The upright arm of a gantry robot slides through its carriage and carries 200 kg at its foot. Datum: the arm's axis; X points to the carriage.

- Two rails, 46 × 18 mm, on X 43, inner edges at Y ±43, M8 screws at Y ±59, along the full length.
- A 24 mm rack between them, on X 45, from Y −43, M6 screws at Y −35.
- A plate on each end, four M10 screws at X ±22, Y ±51.
- On the +Y side, Y 72, M6 fittings at X −22, 0 and 20, at any height.

The carriage is 420 mm high, the buffers on each end plate 35 mm, the stroke 810 mm. Rollers come within 82 mm of the axis in Y; a cable chain passes at X −48. A failed stop puts 3.4 kN sideways on the foot, 0.9 m below the lowest roller. The rack takes 4.3 kN. 60 a year.

Length comes first: 810 of stroke, 420 of carriage and two 35 mm buffers make 1,300 mm.

The arm is moved at every lift, so it should be light, and it needs fittings at any height. A hollow extrusion in 6063-T6 with slots gives both at about 17 kg. It is 144 mm wide along the beam, where stops bend it, and 86 mm deep, which clears the chain. The second moment that way is about 11.5 × 10⁶ mm⁴. A failed stop brings 3.4 kN × 0.9 m = 3.1 kN m, or 19 MPa.

A land 2 mm high runs up the middle of the carriage side. Its edges are the rails' shoulders and its face is the rack's seat. All are milled in one set-up, so rails and rack run parallel.

Bosses in the void's corners hold extruded screw ports, tapped M10 and 25 mm deep at both ends. The end plates need no welding. Sawn edges are broken by hand.

CAD program (build123d, mm):

```python
"""Ram."""

from build123d import *

CORE = {5: 4.2, 6: 5, 8: 6.8, 10: 8.5, 12: 10.2, 16: 14}  # tap drill
EDGE_BREAK = 0.3
SLOT_8, SLOT_6 = (8.2, 4.5, 17, 13), (6.2, 3, 12.6, 9.5)
TIP_GROOVE = 1  # in the floor of the slots for the rails, the rack and the fittings at X -22, Y 72, whose screws fill their nuts
RIB_PITCH = 22
RAM_L = 1300
RAM_W = 144
RAM_D = 86
RAM_R = 2
RAM_VOID, RAM_BOSS, RAM_THREAD, RAM_LAND = (60, 118), 17, 25, 2
RAM_PORTS = [(x, y) for x in (-22, 22) for y in (-51, 51)]
RAIL_SCREW_LINE = 16
RAM_GAUGE = 43
RACK_SCREW_LINE = 8
SLOW_TRACK = 20
X = Vector(1, 0, 0)
Z = Vector(0, 0, 1)


def at(origin, z=Z, x=None):
    """A place with its z axis, and its x axis where that matters."""
    return Plane(origin=origin, z_dir=z, x_dir=x).location


def on(points, z, way=Z):
    """Places on a face square to z."""
    return [at((x, y, z), way, X) for x, y in points]


def outline(points):
    """A polygon; a third number rounds that corner."""
    with BuildSketch() as sketch:
        Polygon(*[p[:2] for p in points], align=None)
        for x, y, r in (p for p in points if len(p) > 2):
            fillet(sketch.vertices().sort_by_distance((x, y, 0))[0], r)
    return sketch.sketch


def break_edges(part, size, *ends):
    """Chamfers the outline of the lowest (0) or the highest (-1) face of the part that is being built."""
    chamfer([edge for end in ends for edge in part.faces().sort_by(Axis.Z)[end].outer_wire().edges()], size)


def t_slot(size, groove=0):
    """A T slot under a face that looks along +y; a groove in its floor clears the screws' tips."""
    opening, lip, width, depth = size
    half = [(opening / 2, 1), (opening / 2, -lip), (width / 2, -lip), (width / 2, -depth)]
    if groove:
        half += [(opening / 2, -depth), (opening / 2, -depth - groove)]
    return outline(half + [(-x, y) for x, y in half[::-1]])


RAM_RACK_SLOT = RAM_GAUGE - RACK_SCREW_LINE


def ram_section():
    """The seats and shoulders of rails and rack are machined."""
    w, d = RAM_W / 2, RAM_D / 2
    with BuildSketch() as void:
        Rectangle(*RAM_VOID)
        with GridLocations(*RAM_VOID, 2, 2):
            RectangleRounded(2 * RAM_BOSS, 2 * RAM_BOSS, RAM_BOSS / 2, mode=Mode.SUBTRACT)
    with BuildSketch() as section:
        RectangleRounded(RAM_D, RAM_W, RAM_R)
        with Locations((d, 0)):
            Rectangle(2 * RAM_LAND, 2 * RAM_GAUGE)  # the rails lie against this land, and the rack on it
        add(void.sketch, mode=Mode.SUBTRACT)
        with Locations(*RAM_PORTS):
            Circle(CORE[10] / 2, mode=Mode.SUBTRACT)
        with Locations(*[Location((d, s * (RAM_GAUGE + RAIL_SCREW_LINE)), -90) for s in (-1, 1)]):
            add(t_slot(SLOT_8, TIP_GROOVE), mode=Mode.SUBTRACT)
        with Locations(Location((d + RAM_LAND, -RAM_RACK_SLOT), -90), (-RIB_PITCH, w)):
            add(t_slot(SLOT_6, TIP_GROOVE), mode=Mode.SUBTRACT)
        with Locations(*[Location((-d, k * RAM_RACK_SLOT), 90) for k in (-1, 0, 1)], *[Location((d + RAM_LAND, y), -90) for y in (0, RAM_RACK_SLOT)],
                       *[Location((x, -w), 180) for x in (0, -RIB_PITCH)], (0, w), (SLOW_TRACK, w)):
            add(t_slot(SLOT_6), mode=Mode.SUBTRACT)
    return section.sketch


with BuildPart() as ram:
    extrude(ram_section(), RAM_L)
    break_edges(ram, EDGE_BREAK, 0, -1)
    with Locations(*on(RAM_PORTS, RAM_L), *on(RAM_PORTS, 0, -Z)):
        Hole(10 / 2, RAM_THREAD)

result = ram.part
```
